- Backbone of a palm-sized racing quadcopter; every other piece hangs on it.
- Datum: underside, on the centreline; X forward, Y left.
- Motors stand on top at (30.5, ±45.5) and (−30.5, ±40): four M2 screws from below on a 9 mm circle. The bells are 14.2 mm across. Each shaft ends 1.4 mm below the mounting face, with a 3 mm clip.
- Two circuit boards above, each on M2 screws in a 20 mm square centred at x = 12.5 and x = −24.5. The screws enter from below, where the battery lies, so nothing may stand proud.
- Camera posts: M2 at (34.3, ±13). Between them a 20 mm wide camera swings down through the plate's level, from x = 33.8 forward.
- A capacitor lies across the tail, from x = −38.9 back.
- Load: 100 N up or down at any motor axis, without lasting bend.
- Outdoors, dry.
- 2,000 a year.

The 100 N on a motor decides the section. I run the arms out sideways, 6.6 mm wide, from roots about 30 mm from the front motor axes. In 7075-T6, 2.5 mm thick, such an arm yields at 6.9 mm³ × 500 MPa / 30 mm = 115 N; 2 mm would give only 73 N.

The plate is routed from sheet, so every inside corner of the outline and windows is rounded for the cutter. The eight board holes are countersunk from below to 4.5 mm. A 4 mm hole under each motor clears the shaft's clip by 0.5 mm all round.

Beyond each motor a small bumper reaches 8.2 mm from the axis, 1.1 mm past the bell, so in a sideways hit it meets an upright post before the bell does. The nose is notched 20.6 mm wide for the camera. The tail ends at x = −38.5, just short of the capacitor. Three windows, 16 mm wide, take weight out of the middle. The rear one leaves a strip of only 7.5 mm at the tail, with countersunk holes close by, so the rear arms still need a pull test.

The part in CadQuery (millimetres):

```python
"""Main plate."""

import math
import cadquery as cq

SIDES = (-1, 1)  # right, left
M2_CLEAR = 2.2
SINK_D = 4.5
PLATE_T = 2.5
ROTOR_X, FRONT_Y, REAR_Y = 30.5, 45.5, 40.0
ARM_W, ARM_SWEEP = 6.6, 6.0
BODY_HALF, NOSE_X, NOSE_HALF, TAIL_X = 13.3, 38.1, 16.3, -38.5
NOTCH_X, NOTCH_HALF = 32.5, 10.3  # room for the camera
MOTOR_PCD, MOTOR_RELIEF = 9.0, 4.0  # four M2 on a 9 mm circle, as on most 11xx motors
BUMPER_W, BUMPER_REACH = 2.8, 8.2
ROUTER_R = 1.2
PLATE_WINDOWS = [(-24.5, 13, 16), (-6, 10, 16), (12.5, 13, 16)]  # x, length, width
STACK = 20.0
FC_X = 12.5
ESC_X = -24.5
FRONT_POST_X = 34.3
FRONT_POST_Y = 13.0
ROTORS = {  # x, y, hand (1: anticlockwise from above), bearing of the propeller's screws; the plate uses only x and y
    "front right": (ROTOR_X, -FRONT_Y, -1, -48),
    "front left": (ROTOR_X, FRONT_Y, 1, -14),
    "rear left": (-ROTOR_X, REAR_Y, -1, -69),
    "rear right": (-ROTOR_X, -REAR_Y, 1, -22),
}


def polar(radius, degrees):
    return radius * math.cos(math.radians(degrees)), radius * math.sin(math.radians(degrees))


def square(x, pitch=STACK):
    """The four holes of a board whose middle is at x."""
    return [(x + a * pitch / 2, b * pitch / 2) for a in SIDES for b in SIDES]


def arm_place(x, y):
    """The frame of a motor pad: its X points out along the arm."""
    return cq.Location((x, y, 0), (0, 0, math.copysign(90 - math.copysign(ARM_SWEEP, x), y)))


def rounded_outline(corners):
    """A closed wire through corners (u, v, radius)."""
    points, bends = [cq.Vector(u, v, 0) for u, v, _ in corners], []
    for k, (point, (_, _, radius)) in enumerate(zip(points, corners)):
        back, on = (points[k - 1] - point).normalized(), (points[(k + 1) % len(points)] - point).normalized()
        half = back.getAngle(on) / 2
        reach, crown = radius / math.tan(half), radius / math.sin(half) - radius
        bends.append((point + back * reach, point + (back + on).normalized() * crown, point + on * reach))
    outline = cq.Workplane("XY").moveTo(bends[-1][2].x, bends[-1][2].y)
    for start, crown, end in bends:
        outline = outline.lineTo(start.x, start.y).threePointArc((crown.x, crown.y), (end.x, end.y))
    return outline.close()


def on_arm(x, y, back, aside):
    return (arm_place(x, y) * cq.Location((-back, aside, 0))).toTuple()[0][:2]


MOTOR_HOLES = [polar(MOTOR_PCD / 2, 45 + 90 * k) for k in range(4)]
ARMS = [(x, y) for x, y, _, _ in ROTORS.values()]
FRONT_POSTS = [(FRONT_POST_X, s * FRONT_POST_Y) for s in SIDES]
STACK_HOLES = square(ESC_X) + square(FC_X)
PLATE_HOLES = [on_arm(x, y, -u, v) for x, y in ARMS for u, v in MOTOR_HOLES] + FRONT_POSTS


def plate_outline():
    half = ARM_W / 2
    pad = [(6.0, -half, ROUTER_R), (4.6, -6.2, 2.1), (0, -4.7, 3), (-4.7, -6.2, 2.1), (-6.1, -2.4, ROUTER_R), (-BUMPER_REACH, -BUMPER_W / 2, 0.6)]  # back from the axis, aside, radius
    pad += [(back, -aside, radius) for back, aside, radius in reversed(pad)]

    def arm(x, y, root):
        return [
            (*on_arm(x, y, y - root[0], -half), root[1]),
            *[(*on_arm(x, y, b, a), r) for b, a, r in pad],
            (*on_arm(x, y, y - root[2], half), root[3]),
        ]

    left = [(NOTCH_X, NOTCH_HALF, 2), (NOSE_X, NOTCH_HALF, 0.6), (NOSE_X, NOSE_HALF, 0.6), *arm(ROTOR_X, FRONT_Y, (17.4, 2, 15.4, 4)), (12, BODY_HALF, 20),
            *arm(-ROTOR_X, REAR_Y, (BODY_HALF - 0.4, 4.5, BODY_HALF, 3)), (TAIL_X, BODY_HALF - 0.3, 3)]
    return rounded_outline(left + [(x, -y, r) for x, y, r in reversed(left)])


plate = plate_outline().extrude(PLATE_T)
for x, length, width in PLATE_WINDOWS:
    window = (
        cq.Workplane("XY")
        .box(length, width, PLATE_T, centered=(True, True, False))
        .edges("|Z")
        .fillet(2)
        .translate((x, 0, 0))
    )
    plate = plate.cut(window)

plate = plate.cut(cq.Workplane("XY").pushPoints(ARMS).circle(MOTOR_RELIEF / 2).extrude(PLATE_T))
plate = plate.cut(cq.Workplane("XY").pushPoints(PLATE_HOLES).circle(M2_CLEAR / 2).extrude(PLATE_T))
plate = (
    plate.faces("<Z")
    .workplane(origin=(0, 0, 0))
    .pushPoints(STACK_HOLES)
    .cskHole(M2_CLEAR, SINK_D, 90)  # flush heads above the battery
)

result = plate
```
